On the lifting carriage of a warehouse robot, a junction box joins the cables from the mast to those of the fork, and this part carries the box and the bracket of the moving cable chain (50 N). Measured from the carriage side plate's outer face, front edge and lower edge, the plate has metal for fixing 34 mm behind its front edge at heights of 0 to 100 and 317 to 378. The box is 58 wide, 62 deep and 145 high, with its middle 35 out, its front 16 behind the edge, its underside at 418 and four M4 threads in its front on a 20 mm square about a height of 543; the chain bracket bolts on 70 out, 39 behind the edge, at heights of 118 and 308. A mast column begins 115 behind the edge, and 300 are built a year.

Box and chain bracket sit on different sides and far apart in height, which suits a tall channel. I laser-cut and bend it from 3 mm DC01 and powder coat it.

The channel is 70 mm wide, which puts its outer wall where the chain bracket needs it, and 34 mm deep. It is open to the rear, so the box slides in from behind with 3 mm free on each side and is screwed through the front wall.

Four M6 screws hold the inner wall to the carriage, at heights of 43, 78, 334 and 364, where the side plate has metal. The lower two sit in a leaf that runs down below the channel, so they are in the open. The upper two lie inside it and are reached through 12 mm holes in the outer wall, which pass a 10 mm screw head. These go in before the chain bracket. A narrower tab stands 30 mm above the channel's front.

CAD program (FreeCAD, mm):

```python
"""Upright. Carries the junction box where the mast cables meet the fork's loom.

Drawn where it stands on the robot, with z up and the front toward -y: the side plate's outer face lies at x = 302,
its front edge at y = 95 and its lower edge at z = 182.
"""

import FreeCAD as App
import Part
from FreeCAD import Vector

LEFT = Vector(1, 0, 0)
REAR = Vector(0, 1, 0)


def corners(a, b, about=(0, 0)):
    return [(about[0] + i * a / 2, about[1] + j * b / 2) for i in (-1, 1) for j in (-1, 1)]


CLEAR = {3: 3.4, 4: 4.5, 5: 5.5, 6: 6.6, 8: 9, 10: 11, 12: 13.5, 14: 15.5}
CHEEK_X = 292
CHEEK_T = 10
CHEEK_OUT = CHEEK_X + CHEEK_T
UPRIGHT_W, UPRIGHT_Y, UPRIGHT_Z, UPRIGHT_T = 70, (108, 142), (274, 752), 3
UPRIGHT_SCREWS, CHAIN_PLATE_SCREWS = [(129, z) for z in (225, 260, 516, 546)], [(134, 300), (134, 490)]
JUNCTION_Z = 600
JUNCTION_SCREWS = corners(20, 20, (0, 125))


def block(x0, x1, y0, y1, z0, z1):
    return Part.makeBox(x1 - x0, y1 - y0, z1 - z0, Vector(x0, y0, z0))


def round_front(box, r):
    """Rounds the two upright edges at the front of a box."""
    b = box.BoundBox
    edges = [e for e in box.Edges
             if e.BoundBox.ZLength > b.ZLength / 2 and e.CenterOfMass.y < b.Center.y]
    return box.makeFillet(r, edges)


def holes(d, depth, points, direction):
    return [Part.makeCylinder(d / 2, depth, p, direction) for p in points]


x0, x1, (y0, y1), (z0, z1), t = CHEEK_OUT, CHEEK_OUT + UPRIGHT_W, UPRIGHT_Y, UPRIGHT_Z, UPRIGHT_T

# bent channel, open to the rear, with an inside radius of t
outside = round_front(block(x0, x1, y0, y1, z0, z1), 2 * t)
inside = round_front(block(x0 + t, x1 - t, y0 + t, y1 + 10, z0 - 1, z1 + 1), t)
part = outside.cut(inside)

part = part.multiFuse([
    block(x0 + 9, x1 - 9, y0, y0 + t, z1, z1 + 30),
    block(x0, x0 + t, y0 + 9, y1, UPRIGHT_SCREWS[0][1] - 12, z0),
]).removeSplitter()

tools = holes(CLEAR[6], t, [Vector(x0, y, z) for y, z in UPRIGHT_SCREWS], LEFT)
tools += holes(12, t, [Vector(x1 - t, y, z) for y, z in UPRIGHT_SCREWS[2:]], LEFT)  # access, behind the chain plate
tools += holes(CLEAR[5], t, [Vector(x1 - t, y, z) for y, z in CHAIN_PLATE_SCREWS], LEFT)
tools += holes(CLEAR[4], t, [Vector((x0 + x1) / 2 + x, y0, JUNCTION_Z + z) for x, z in JUNCTION_SCREWS], REAR)

result = part.cut(tools)
Part.show(result)
```
